Design the last turning piece of a small wheel drive: it takes the final reduction and carries the wheel. Its axis is z, with z = 0 at the gearbox's middle and the wheel toward +z.
- Driven 2.75:1 by a nylon pinion: 12 teeth, module 0.5, 20°, shift +0.15, 11.25 mm away, from z = 3.3 to 7.3.
- Runs in a 5.6 mm bore in the ABS case, from z = 7.55 to 10.2.
- The wheel's socket, from z = 11 to 18.4, takes a 5.4 mm round with two flats 3.7 mm apart.
- A hardened steel pin, 2 x 30 mm and centred on z = 0, has to be held on the axis. A loose gear on it ends at z = 3.7. The pin's far end is pressed into a second shaft end, which runs in a like bore from z = -7.55 to -10.2.
- The case walls are 9.8 mm from the axis.
- Stall torque 0.0625 N m; bending 0.1 N m at the bearing; 200 rpm.
- 20,000 a year.

The ratio asks for 12 x 2.75 = 33 teeth, and 45 teeth in all at module 0.5 fit the 11.25 mm centres. Gear and shaft are one acetal moulding, so no joint between them carries the wheel's torque, and acetal slides well in the ABS bore and against the nylon pinion.

The gear runs from z = 3.8 to 7, inside the pinion's length. A 7.2 mm collar ends at z = 7.4, leaving 0.15 mm of end play. The journal is 5.4 mm, and the flats start at z = 10.5, just outside the bearing.

Bending is the pin's job. Its blind bore ends at z = 15, beyond the bearing and inside the wheel's socket. Alone, the pin would see 100 / 0.785 = 127 MPa, little for hardened steel. The bore starts at about 2.1 mm and narrows to 1.94 mm for its last 6 mm, so the pin enters easily and is gripped hardest at the end. The outer end is cored, to keep the wall even.

The model, in build123d:

```python
"""Output shaft."""

import math
from build123d import *

PIN_DRAFT = 0.6
SHAFT_D = 5.4
SHAFT_FLATS = 3.7
SHAFT_END = 18.4
FLATS_FROM = 10.5
COLLAR_D = 7.2
COLLAR_Z = 7.4
SHAFT_CORE = 1.6
PIN_GRIP = 6
PIN_D = 2
PIN_PRESS = 0.06
AXLE_PIN_L = 30
LEAD_IN = 0.3
SEAT_FLOOR = 1.2
MODULE, PRESSURE_ANGLE, BACKLASH = 0.5, 20, 0.08
SLOW_WHEEL = 33
SLOW_SHIFT = 0.15
WHEEL_FORM = (1.2, 1.25, BACKLASH)
OUTPUT_Z = (3.8, 7)
UP = (Align.CENTER, Align.CENTER, Align.MIN)


def tan(degrees):
    return math.tan(math.radians(degrees))


def polar(radius, radians):
    return radius * math.cos(radians), radius * math.sin(radians)


def drafted(diameter, depth):
    """Both radii and the depth of a moulded hole that widens from that diameter."""
    return diameter / 2, diameter / 2 + depth * tan(PIN_DRAFT), depth


def involute(radians):
    return math.tan(radians) - radians


def half_tooth_angle(teeth, shift, radius, thinning=0):
    """Half the angle that a spur tooth takes up at that radius."""
    alpha = math.radians(PRESSURE_ANGLE)
    base = MODULE * teeth / 2 * math.cos(alpha)
    thickness = MODULE * (math.pi / 2 + 2 * shift * math.tan(alpha)) - thinning
    return thickness / (MODULE * teeth) + involute(alpha) - involute(math.acos(min(base / radius, 1)))


def spur(teeth, shift, form):
    """Outline of an involute spur gear with a tooth on +x."""
    pitch, (addendum, dedendum, thinning) = MODULE * teeth / 2, form
    root, tip = pitch + MODULE * (shift - dedendum), pitch + MODULE * (shift + addendum)
    start = max(root, pitch * math.cos(math.radians(PRESSURE_ANGLE)))
    flank = [(r, half_tooth_angle(teeth, shift, r, thinning)) for r in (start, (start + tip) / 2, tip)]
    step = 2 * math.pi / teeth
    with BuildLine() as tooth:
        for side in (-1, 1):
            ThreePointArc([polar(r, side * a) for r, a in flank])
            if start > root + 0.05:
                Line(polar(root, side * flank[0][1]), polar(start, side * flank[0][1]))
        Line(polar(tip, -flank[2][1]), polar(tip, flank[2][1]))
        foot = root if start > root + 0.05 else start
        Line(polar(foot, flank[0][1]), polar(foot, step - flank[0][1]))
    with BuildSketch() as outline:
        make_face([edge.rotate(Axis.Z, 360 * k / teeth) for k in range(teeth) for edge in tooth.edges()])
    return outline.sketch


def shaft_bore(start):
    """A lead-in and the axle pin's blind seat, whose floor sets the end play of the loose gear on the pin."""
    seat, floor = (PIN_D - PIN_PRESS) / 2, AXLE_PIN_L / 2
    entry = seat + 0.07
    with BuildPart() as bore:
        with BuildSketch(Plane.XZ):
            Polygon((0, start), (entry + LEAD_IN, start), (entry, start + LEAD_IN), (seat, floor - PIN_GRIP), (seat, floor), (0, floor), align=None)
        revolve(axis=Axis.Z)
    return bore.part


def shaft_end(pin_from):
    """Collar, journal and flatted, cored end."""
    with BuildPart() as end:
        with Locations((0, 0, pin_from)):
            Cylinder(SHAFT_D / 2, SHAFT_END - pin_from, align=UP)
            chamfer(end.edges().sort_by(Axis.Z)[-1], 0.4)
            Cylinder(COLLAR_D / 2, COLLAR_Z - pin_from, align=UP)
        with Locations((0, 0, FLATS_FROM)), GridLocations(0, SHAFT_FLATS + 2, 1, 2):
            Box(SHAFT_D, 2, SHAFT_END, align=UP, mode=Mode.SUBTRACT)
        with Locations((0, 0, AXLE_PIN_L / 2 + SEAT_FLOOR)):
            Cone(*drafted(SHAFT_CORE, SHAFT_END), align=UP, mode=Mode.SUBTRACT)
    return end.part


back, face = OUTPUT_Z
with BuildPart() as shaft:
    with BuildSketch(Plane.XY.offset(back)):
        add(spur(SLOW_WHEEL, -SLOW_SHIFT, WHEEL_FORM))
    extrude(amount=face - back)
    add(shaft_end(face))
    add(shaft_bore(back), mode=Mode.SUBTRACT)

result = shaft.part
```
